- Carries a satellite antenna with compass out from a drone's body, clear of the currents inside, and leads its cable.
- Datum: centre of the foot, on an upright flat of the body; x outward, z up.
- Body flat: 21 x 18 mm, with a 7 mm cable hole in the middle and 2.2 mm screws at y = ±6.3 mm that stand 4.5 mm out of it. A soft seal, 17 x 11 mm, presses on the foot round them.
- Antenna base: its level underside is centred at x = 43.4, z = 67.5 mm, with the same hole and screws, pointing down.
- Cable: 3 mm, drawn through at assembly.
- Room: out to x = 60 mm, propeller tips stay at least 40 mm to either side of the middle plane.
- Load: a 50 g antenna at 3 g, about 1.5 N, and knocks in handling.
- Rain and sun. Nothing magnetic near the compass.
- One per aircraft, 50 a year.

A curved, hollow, non-magnetic limb in small numbers is a natural job for printed nylon. In metal it would be a bent tube with two end fittings.

- The section is 18 x 15 mm with 3 mm corners. The 1.5 N of a landing hardly loads it; the size comes from the screws beside the cable hole and from knocks.
- A 7 mm way follows the whole path. It passes the 3 mm cable easily, and the powder is blown out through it.
- The path leaves the body level, turns up through a 12 mm radius, climbs at 54° and straightens through a 50 mm radius. Both ends therefore meet their neighbours squarely.
- Each end has two pilot holes of 1.7 mm, 6.5 mm deep, for the 2.2 mm thread-forming screws. About 2 mm of nylon remains between them and the cable way.

The model, in OpenSCAD:

```openscad
// Antenna strut. The origin lies on the body's upright axis: the foot's centre is at x = 120.5, z = 2.

$fn = 144;
eps = 0.01;

PILOT = 1.7;
COLLAR_SEAT = 120.5;
EQUATOR = 2;
STRUT_W = 18;
STRUT_T = 15;
STRUT_ANGLE = 54;
STRUT_RUN = 41;
STRUT_KNEE = 12;
STRUT_BOW = 50;
STRUT_WAY = 7;
STRUT_SCREW_Y = 6.3;
STRUT_COS = cos(STRUT_ANGLE);
STRUT_SIN = sin(STRUT_ANGLE);
PUCK_X = COLLAR_SEAT + STRUT_KNEE * STRUT_SIN + STRUT_RUN * STRUT_COS + STRUT_BOW * (1 - STRUT_SIN);
PUCK_Z = EQUATOR + STRUT_KNEE * (1 - STRUT_COS) + STRUT_RUN * STRUT_SIN + STRUT_BOW * STRUT_COS;

// A round bar, or a hole, along z.
module rod(d, z0, z1) {
    translate([0, 0, z0]) cylinder(d = d, h = z1 - z0);
}

// A place whose z runs along +x.
module along_x(x = 0, y = 0, z = 0) {
    translate([x, y, z]) rotate([0, 90, 0]) children();
}

// A bend that leaves the origin along +x and turns up towards +z.
module bend(r, angle) {
    translate([0, 0, r])
        rotate([90, 0, 0])
            rotate([0, 0, -90])
                rotate_extrude(angle = angle)
                    translate([r, 0]) children();
}

// Carries a section along the knee, the run and the bow, and straight past both ends.
module strut_path(past = 0) {
    translate([COLLAR_SEAT, 0, EQUATOR]) {
        bend(STRUT_KNEE, STRUT_ANGLE) children();
        translate([STRUT_KNEE * STRUT_SIN, 0, STRUT_KNEE * (1 - STRUT_COS)])
            rotate([0, -STRUT_ANGLE, 0]) {
                along_x(-eps) linear_extrude(STRUT_RUN + 2 * eps) children();
                translate([STRUT_RUN, 0, 0])
                    bend(STRUT_BOW, 90 - STRUT_ANGLE) children();
            }
    }
    if (past > 0) {
        along_x(COLLAR_SEAT - past, 0, EQUATOR)
            linear_extrude(past + eps) children();
        translate([PUCK_X, 0, PUCK_Z - eps])
            linear_extrude(past + eps) children();
    }
}

module screw_holes() {
    for (y = [-STRUT_SCREW_Y, STRUT_SCREW_Y])
        translate([0, y, 0]) rod(PILOT, -eps, 6.5);
}

module strut() {
    difference() {
        strut_path()
            offset(r = 3) square([STRUT_T - 6, STRUT_W - 6], center = true);
        strut_path(past = 1)
            circle(d = STRUT_WAY);
        along_x(COLLAR_SEAT, 0, EQUATOR) screw_holes();
        translate([PUCK_X, 0, PUCK_Z]) rotate([180, 0, 0]) screw_holes();
    }
}

strut();
```
